The long side tubes of a welded machine frame end in the open, where people walk past and glass dust settles. Each of the four ends needs closing, which makes 240 pieces a year. The tube is 80 x 100 mm outside with a 5 mm wall and 8 mm outer corners, and is cut square. The closure carries no load beyond a knock. It is painted together with the frame, and must leave no ledge or sharp corner outside the tube.

A flat plate laid on the tube's end does the job. A plug set inside would have to fit the tube's inner corners and would leave a recess for dust.

I make it 80 x 100 mm with 8 mm corners, the tube's own outline, so nothing stands proud and the seam runs all round at the edge. It is laser-cut from 3 mm S235: thinner than the 5 mm wall, since it carries nothing, yet thick enough to weld. There are no holes, and both faces are alike, so it can't be fitted the wrong way round. Tumbling takes off the burr before welding.

CAD program (FreeCAD, mm):

```python
"""Side cap."""

import FreeCAD as App
import Part
from FreeCAD import Vector

FRAME_TUBE = (80, 100, 5, 8)
CAP_T = 3


def plate(size, corner):
    """A flat plate (length, width, thickness) with rounded corners."""
    length, width, thickness = size
    box = Part.makeBox(length, width, thickness, Vector(-length / 2, -width / 2, 0))
    upright = [e for e in box.Edges if e.BoundBox.ZLength > thickness / 2]
    return box.makeFillet(corner, upright)


result = plate((*FRAME_TUBE[:2], CAP_T), FRAME_TUBE[3])
Part.show(result)
```
